Each wheel of a toy rover rolls on six slanted rollers. This is the soft, gripping surface of one roller.

- The wheel's rolling circle is 65 mm across. A roller's axis lies at 24.5 mm radius, at 45° to the axle. The surface should follow the circle, so that the wheel rolls smoothly.
- Core: ABS, 8 mm across, with a 10.2 mm flange at each end; 32 mm between the flanges' inner faces.
- It must not creep round or along the core.
- Load: 10 N on one roller; it also drives, on wood, carpet and dry sand, without marking floors.
- Needed: 1,080,000 a year, so handling time counts.

A roller that follows the wheel's circle is a barrel. At its middle the radius is 32.5 - 24.5 = 8 mm; worked along the slanted axis, it falls to 5.8 mm at the ends. One arc of about 58 mm radius joins these points.

I choose a TPE for grip. It is moulded straight over the ABS core, so nobody has to stretch a million sleeves over flanges. The mould closes on the flanges, and they then hold the tyre lengthwise; a TPE grade that bonds to ABS stops it turning.

The rubber is 4 mm thick in the middle and 1.8 mm at the ends, where it still stands 0.7 mm proud of the flanges. Those hard edges stay off the floor.

The part in CadQuery (millimetres):

```python
"""Roller tyre."""

import math
import cadquery as cq

WHEEL_R = 32.5
ROLLER_PITCH = 24.5  # axle to the middle of a roller
TYRE_END = 16  # half length
CORE_D, FLANGE_D = 8, 10.2


def tyre_radius(s):
    """The barrel that rolls on the wheel's circle, s from its middle."""
    low, high = 0, 0.7
    for _ in range(30):
        t = (low + high) / 2
        low, high = (t, high) if (ROLLER_PITCH * math.tan(t) + WHEEL_R * math.sin(t)) / math.sqrt(2) < s else (low, t)
    return math.sqrt(math.tan(t) ** 2 / 2 + 1) * (WHEEL_R * math.cos(t) - ROLLER_PITCH)


end = tyre_radius(TYRE_END - 0.1)
tyre = (
    cq.Workplane("XZ")
    .moveTo(end, 0.1 - TYRE_END)
    .threePointArc((WHEEL_R - ROLLER_PITCH, 0), (end, TYRE_END - 0.1))
    .lineTo(FLANGE_D / 2, TYRE_END)
    .lineTo(CORE_D / 2, TYRE_END - 0.1)
    .lineTo(CORE_D / 2, 0.1 - TYRE_END)
    .lineTo(FLANGE_D / 2, -TYRE_END)
    .close()
    .revolve(360, (0, 0, 0), (0, 1, 0))
)

result = tyre
```
